A 15 kg cabinet door hangs between two of these, one up and one down, and lifts off when both are drawn back by hand. Its weight rests on a washer, so the pin only locates: 15 kg acting 290 from the hinge line, with pins 1,640 apart, gives about 26 N sideways.

Measure from the door's end. The pin slides in two 6.3 mm holes, one in the end sheet and one in a bracket ear from 65 to 66.5 inside. At rest it reaches 10 out, through a 6.3 mm hole in the cabinet. Drawn back by 10, it must be flush and still guided by both holes.

A 3 mm spring pin for the finger crosses it 22 inside the door. A coil spring of 6.7 bore sits round it, between that cross pin and the ear. Indoor use, 4,000 a year.

The load is slight. 26 N across the few millimetres between door and cabinet bends a 6 mm pin by only about 5 MPa. The holes set the diameter: 6 mm runs freely in 6.3, passes through the spring, and leaves 1.5 mm of metal on each side of the 3 mm cross hole.

The length is 80 mm. At rest the tip stands 10 mm out and the tail 70 mm in, which is 3.5 mm past the ear, so both holes guide it there and when it is drawn back. The cross hole is 32 mm from the tip, to put the finger pin 22 mm inside the door.

The tip has a 1 mm chamfer to find the cabinet's hole as the door is offered up. The tail is left square, since it never leaves its guide. I saw it from free-cutting bright bar, which is already round and to size, then face and chamfer the tip, cross-drill it and zinc plate it.

The model, in CadQuery:

```python
"""Hinge pin. Its tip is at z = 0."""

import cadquery as cq

PIN_D = 6
PIN_L = 80
PIN_OUT = 10
PIN_CHAMFER = 1
FINGER_D = 3
FINGER_IN = 22

pin = (
    cq.Workplane("XY")
    .circle(PIN_D / 2)
    .extrude(-PIN_L)
    .faces(">Z")
    .edges()
    .chamfer(PIN_CHAMFER)
)

finger_hole = (
    cq.Workplane("YZ", origin=(0, 0, -FINGER_IN - PIN_OUT))
    .circle(FINGER_D / 2)
    .extrude(PIN_D, both=True)
)

result = pin.cut(finger_hole)
```
